A spectrophotometer needs a coloured glass in its beam at some wavelengths, none at others, and darkness for the zero reading. This part brings each in turn. Heights are in mm above the deck; angles run anticlockwise from the beam's direction.

- Four glasses, 10.5 wide, 14 high and 2 thick, and one open place, within 80° of travel. Dark between places.
- The beam crosses over the axis at height 29. At 36 out it is at most 4.5 wide and 7 high.
- Pivot: a pin 5.97 across, free from 1 to 13.2.
- Drive: an 18-tooth pinion, module 0.5, 20°, 49.6 out at 30°, height 1 to 9; ratio 10:1.
- Posts 34 out end the travel, with flanks at -93° and 116°.
- The grating's wheel, at heights 5 to 8, sweeps to within 13.5 of this axis on the side the beam comes from.
- Stray light must be absorbed. 2,000 a year.

Five places in 80° of travel stand 20° apart. They are notches in an upright wall 36 mm from the axis, which rises from a toothed plate 3 thick. The wall is made of five flats, so that each flat glass lies against it for bonding. A sill 7 below the beam centres a glass 14 high.

The notches are 6 wide, for a beam of 4.5, and open at the top. A mould can therefore form them with a straight pull. About 6 of solid wall is left between neighbours, enough to cover the beam for the dark reading.

A ratio of 10:1 needs a wheel of 180 teeth, of which 45 are moulded. Beyond them a plain plate of radius 39 carries the rest of the wall, and its edge meets one post. Toward the grating there is only a disc 14 across, which clears the other wheel by 6.5.

The material is PBT-GF30, black against stray light. The pivot's bore is reamed to 6, through a hub 12 long.

CAD program (build123d, mm):

```python
"""Filter sector. Between two ports its wall shuts the beam, for the dark reading and while the instrument is idle.

The pivot's axis is z. The deck lies at z = 56, and the beam runs toward +y, so angles here, from x, are 90 degrees more than those from the beam.
"""

from math import acos, cos, degrees, radians, sin, tan
from build123d import *

DRAFT = 1
RIB_ROOT = 1
BEAM = 85
RIM = 99
FINE = 0.5
PORT = 1.45  # from the wall's middle to the glass bonded on it
MODULE = 0.5
BACKLASH = 0.18
GEAR_Z = 61
GEAR_W = 3
HUB_Z = (57, 69)
FILTER_GEAR = (180, 120, (-40, 40))
FILTER_R = 36
FILTER_PITCH = 20
FILTER_EDGE = 37
PIVOT = (6, 4)


def polar(r, angle):
    return Vector(r * cos(radians(angle)), r * sin(radians(angle)))


FILTER_PORTS = [Rot(0, 0, 90 + FILTER_PITCH * k) * Pos(FILTER_R, 0) * Rot(0, 0, 180) for k in range(-2, 3)]


def outline(points, r=0):
    wire = Wire.make_polygon(points)
    face = Face(wire.fillet_2d(r, wire.vertices()) if r > 0 else wire)
    return face if face.normal_at().Z > 0 else outline(points[::-1], r)


def rect(x0, x1, y0, y1, r=0, grow=0):
    return outline([(x0 - grow, y0 - grow), (x1 + grow, y0 - grow), (x1 + grow, y1 + grow), (x0 - grow, y1 + grow)], r and r + grow)


def patch(x, y, length, width, r=0, grow=0):
    return rect(x - length / 2, x + length / 2, y - width / 2, y + width / 2, r, grow)


def disc(d, x=0, y=0):
    return Face(Wire.make_circle(d / 2, Plane((x, y, 0))))


def wedge(r, start, end):
    rim = Edge.make_three_point_arc(polar(r, start), polar(r, (start + end) / 2), polar(r, end))
    return Face(Wire([Edge.make_line((0, 0), rim @ 0), rim, Edge.make_line(rim @ 1, (0, 0))]))


def drafted(face, z0, z1, draft=DRAFT):
    """The outline drawn from level z0 to z1, narrowing on the way by the draft."""
    solid = Solid.extrude(face.face().moved(Pos(0, 0, z0)), (0, 0, z1 - z0))
    sides = [f for f in solid.faces() if abs(f.normal_at().Z) < 0.5]
    return solid.draft(sides, Plane((0, 0, z0), z_dir=(0, 0, z1 - z0)), draft) if draft else solid


def pad(face, z0, z1, draft=0):
    add(drafted(face, z0, z1, draft))


def pocket(face, z0, z1, draft=0):
    add(drafted(face, z0, z1, draft), mode=Mode.SUBTRACT)


def inside_corners(width):
    """The sharp inside edges that are this long, and whose two faces are this wide."""
    sides = {}
    for face in faces():
        for edge in face.edges().filter_by(lambda e: e.length > width):
            normal = face.normal_at(edge @ 0.5)
            sides.setdefault(edge, []).append((face, normal, normal.cross(edge % 0.5)))
    hollow = [edge for edge, pair in sides.items() if pair[0][1].dot(pair[-1][2]) > 0.75]
    return ShapeList(e for e in hollow if all(face.distance_to(e @ 0.5 + way * k) < k / 15 for face, _, way in sides[e] for k in (width / 2, width)))


def sector_edges(gear):
    teeth, mesh, (back, on) = gear
    return mesh - on - 6, mesh - back + 6


def port(width, sill):
    """A notch for the beam in a wall, and a sill for the glass that covers it."""
    pocket(patch(0, 0, 6, width), BEAM - max(6, width / 2), RIM + 1, -DRAFT)
    pad(rect(0, PORT + 1.5, -1, 1), BEAM - sill[0], sill[1], -FINE)


def teeth(count, angles):
    """Involute teeth, 20 degrees, at the given angles."""
    pitch = MODULE * count / 2
    base, root, tip = pitch * cos(radians(20)), pitch - 1.25 * MODULE, pitch + MODULE

    def half(r):
        roll = acos(base / max(r, base))
        return 90 / count + degrees(tan(radians(20)) - radians(20) - tan(roll) + roll - BACKLASH / 4 / pitch)

    left, right = (Edge.make_three_point_arc(*(polar(r, side * half(r)) for r in (max(base, root - 0.1), pitch, tip))) for side in (1, -1))
    foot = Wire.make_polygon([left @ 0, polar(root - 0.3, half(root)), polar(root - 0.3, -half(root)), right @ 0], close=False)
    tooth = Face(Wire([right, Edge.make_three_point_arc(right @ 1, (tip, 0), left @ 1), left, *foot.edges()]))
    return [tooth.rotate(Axis.Z, a) for a in angles]


def sector(gear):
    count, mesh, _ = gear
    first, last = sector_edges(gear)
    angles = [a for k in range(-60, 60) if first + 1 < (a := mesh + 360 * k / count) < last - 1]
    return wedge(MODULE * (count / 2 - 1.25), first, last) + teeth(count, angles)


corners = [[polar(r / cos(radians(FILTER_PITCH / 2)), 90 + FILTER_PITCH * (k - 2.5)) for k in range(6)] for r in (FILTER_R - 1.3, FILTER_R + 0.9)]
with BuildPart() as p:
    pad(sector(FILTER_GEAR) + wedge(FILTER_R + 3, FILTER_EDGE, 90) + disc(14), GEAR_Z, GEAR_Z + GEAR_W)
    pad(disc(10), GEAR_Z, HUB_Z[0], FINE)
    pad(disc(10), GEAR_Z, HUB_Z[1], FINE)
    pad(outline(corners[1] + corners[0][::-1]), BEAM + 6, GEAR_Z + GEAR_W, -FINE)
    with Locations(*FILTER_PORTS):
        port(6, (7, GEAR_Z + GEAR_W))
    fillet(inside_corners(1).filter_by(Plane.XY).filter_by_position(Axis.Z, *HUB_Z), RIB_ROOT)
    pocket(disc(PIVOT[0]), *HUB_Z)

result = p.part
```
